A hand cable cutter shears cable between a fixed hook and a blade that pawls drive round, a little at each squeeze. Design that driven blade. Dimensions are from its pivot and its sliding face.

- It turns on a 7.96 mm screw shoulder.
- The cable is copper, up to 32 mm, centred about 23 mm from the pivot. The cutting force reaches 12 kN.
- Two pawls, each with two teeth, engage it. Their tips lie at radius 56.4 mm and their roots at 57.95 mm; the pitch is 2.3 mm and the flanks stand at 30°.
- One pawl pushes with up to 4.4 kN.
- The pawls must find teeth through about 130° of cutting and somewhat beyond.
- A cover lies 7.2 mm above the sliding face, over the outer part of the blade.
- The whole tool is meant to be light, and 20,000 blades are needed a year.

The blade needs a thin edge along a curved throat and full thickness at the toothed rim. Forging gives that shape directly, and 20,000 a year pays for the dies. The material is 42CrMo4, hardened after cutting and then ground.

The blade is 7 mm thick, which fits under the cover. The forging leaves a 1.5 mm land at the throat with a slope rising behind it, and a 40° edge is ground on the land. Outer walls have 7° of draft. A panel sunk 1 mm saves weight.

Teeth are hobbed at 156 to the full circle, which is 2.3 mm at the pawls' radius, over almost 160° of the rim. The rim at 57.6 mm clears the pawls' roots by 0.35 mm, and the gap floors at 56.2 mm clear their tips. Each tooth is about 1.9 mm thick at its root, so two carry the push at 4,400 / (2 × 7 × 1.9) = 165 MPa in shear.

The model, in CadQuery:

```python
"""Moving blade."""

from math import radians, sin, tan
import cadquery as cq

EDGE_ANGLE, EDGE_DROP, EDGE_REACH = 40, 0.2, 9
RUN_OUT_R = 2  # where the bevel ends by the pivot
BLADE_T = 7
DRAFT = 7
MODULE = 0.7
WHEEL_TEETH = 156
SHIFT = 3.6
RIM_R, ROOT_R, TOOTH_ANGLE = 57.6, MODULE * (WHEEL_TEETH / 2 + SHIFT - 1.25), 360 / WHEEL_TEETH
FLANK, GAP_FLOOR, FIRST_GAP, GAPS = 30, 0.4, -29.5 * TOOTH_ANGLE, 71
SICKLE = [(-2.6, 55.2, 2), (-14, -10, 11), (10, -14, 0), (18, -35, 0), (18, -56, 0), (70, -56, 0), (70, 65, 0), (5, 65, 0)]
THROAT = [(-0.5, -17, 0), (8, 0, 4), (5.8, 14.3, 8), (19.5, 15.3, 14), (29, 9, 12), (33, -2, 25), (41.5, -14.5, 14), (34.5, -34, 28),
          (20, -43.5, 4), (20.5, -53, 3.5), (32, -53, 0), (10, -65, 0)]
CREST = [(-1.5, -17, 0), (6.5, 0, 4), (-3, 23.5, 12), (19.5, 28.5, 22), (37, 18.5, 20), (45.5, 1, 25), (48, -14, 14), (37, -35.5, 28),
         (20.8, -44.3, 3), (21.3, -52.2, 3), (32, -52.3, 0), (10, -65, 0)]
SICKLE_EDGE = ([(8, 0, 0), *THROAT[2:5], (33.7, -4, 12), (31, -18, 0)], 0.11)  # the line of the ground bevel, and how far along it starts
EDGE_LAND = 1.5  # as forged, before the edge is ground
PANEL_R, PANEL_DEPTH, POCKET_DRAFT = 54, 1, 30
PANEL = [(6, 65, 0), (0, 31, 2), (20, 36, 34), (43, 24, 34), (53, 1, 30), (48.5, -23, 45), (31, -42.5, 1), (36, -48, 0), (70, -30, 0), (70, 65, 0)]
CRESCENT, CRESCENT_Z, FORGE_R = [(-4, 7.3, 2.5), (9, 7, 2.5), (22, 20, 2.5), (10, 26.5, 15), (-2, 22, 7)], 4, 2
FACETS = [((-4, -6), -95, 25), ((25.5, -46.5), -150, 35)]  # heel and tip: where the slope starts, its way and its angle
PIVOT_HOLE = 8


def rounded(corners, close=True):
    """The lines and arcs along the corners (x, y, radius), in order."""
    points = [cq.Vector(x, y, 0) for x, y, _ in corners]
    bends = []
    for i, point in enumerate(points):
        radius = corners[i][2]
        back = (points[i - 1] - point).normalized()
        ahead = (points[(i + 1) % len(points)] - point).normalized()
        half = back.getAngle(ahead) / 2
        reach = radius / tan(half)
        middle = (back + ahead).normalized() * (radius / sin(half) - radius)
        bends.append((point + back * reach, point + middle, point + ahead * reach))
    edges = []
    for i, bend in enumerate(bends):
        if i > 0 or close:
            edges.append(cq.Edge.makeLine(bends[i - 1][2], bend[0]))
        if corners[i][2]:
            edges.append(cq.Edge.makeThreePointArc(*bend))
    return edges


def outline(corners):
    return cq.Wire.assembleEdges(rounded(corners))


def edge_line(corners, start):
    edges = rounded(corners, close=False)
    line = cq.Wire.assembleEdges(edges)
    # the start lies on the first arc
    first = cq.Edge.makeTangentArc(line.positionAt(start), line.tangentAt(start), edges[1].endPoint())
    return first, cq.Wire.assembleEdges([first, *edges[2:]])


def bevel(edge, side):
    """What the wheel takes off along an edge: the metal lies to its left and above it (side 1), or to its right and below (-1)."""
    (first, line), rise = edge_line(*edge), tan(radians(EDGE_ANGLE))
    way = first.tangentAt(0)
    plane = cq.Plane(origin=first.startPoint(), xDir=cq.Vector(0, 0, side).cross(way), normal=way)
    middle = (EDGE_REACH - 0.6) / 2
    run_out = plane.toWorldCoords((middle, middle * rise - EDGE_DROP, 0))
    return (
        cq.Workplane(plane)
        .polyline([(-0.6, -0.6 * rise - EDGE_DROP), (EDGE_REACH, EDGE_REACH * rise - EDGE_DROP), (-0.6, EDGE_REACH * rise)])
        .close()
        .sweep(line, transition="transformed")
        .edges(cq.selectors.NearestToPointSelector(run_out.toTuple()))
        .fillet(RUN_OUT_R)
    )


def pocket(floor, z, top):
    """A pocket that widens from its floor at z up to top."""
    mouth = floor.offset2D((top - z) * tan(radians(POCKET_DRAFT)), "intersection")[0]
    return cq.Workplane(obj=cq.Solid.makeLoft([floor.moved(cq.Location((0, 0, z))), mouth.moved(cq.Location((0, 0, top)))]))


def sickle():
    """The moving blade as forged."""
    top = BLADE_T + 1.5
    forging = cq.Workplane().add(outline(SICKLE)).toPending().extrude(BLADE_T, taper=DRAFT)

    # the throat, and the slope behind its edge
    throat, crest, lean = outline(THROAT[::-1]), outline(CREST[::-1]), tan(radians(DRAFT))
    levels = [(throat, -1.5, (-1.5 - EDGE_LAND) * lean), (throat, EDGE_LAND, 0), (crest, BLADE_T, 0), (crest, top, 1.5 * lean)]
    sections = [
        (wire.offset2D(out, "intersection")[0] if out else wire).moved(cq.Location((0, 0, z)))
        for wire, z, out in levels
    ]
    forging = forging.cut(cq.Workplane(obj=cq.Solid.makeLoft(sections, True)))

    # the sunk panel, which runs on as a groove in the tail, and the crescent by the pivot
    panel = (
        cq.Sketch()
        .face(outline(PANEL))
        .circle(PANEL_R, mode="i")
        .clean()
        .vertices(">Y")
        .fillet(1.5)
        .reset()
    )
    forging = forging.cut(pocket(panel.faces().val().outerWire(), BLADE_T - PANEL_DEPTH, top))
    forging = forging.cut(pocket(outline(CRESCENT), CRESCENT_Z, top).edges("<Z").fillet(FORGE_R))

    for at, way, angle in FACETS:
        forging = forging.cut(
            cq.Workplane()
            .box(14, 22, 6)
            .translate((3, 0, 3))
            .rotate((0, 0, 0), (0, 1, 0), angle)
            .rotate((0, 0, 0), (0, 0, 1), way)
            .translate((*at, BLADE_T))
        )
    return forging


blade = sickle().intersect(cq.Workplane().circle(RIM_R).extrude(1.5 * BLADE_T, both=True))

depth = RIM_R - ROOT_R + 0.2  # just past the rim
floor, mouth = GAP_FLOOR / 2, GAP_FLOOR / 2 + depth * tan(radians(FLANK))
gap = (
    cq.Workplane()
    .polyline([(0, -floor), (depth, -mouth), (depth, mouth), (0, floor)])
    .close()
    .extrude(BLADE_T)
    .val()
)
gaps = (
    cq.Workplane()
    .polarArray(ROOT_R, FIRST_GAP, TOOTH_ANGLE, GAPS, fill=False)
    .eachpoint(lambda loc: gap.moved(loc), True)
)
blade = blade.cut(gaps)
blade = blade.cut(cq.Workplane().circle(PIVOT_HOLE / 2).extrude(BLADE_T))
blade = blade.cut(bevel(SICKLE_EDGE, 1))

result = blade
```
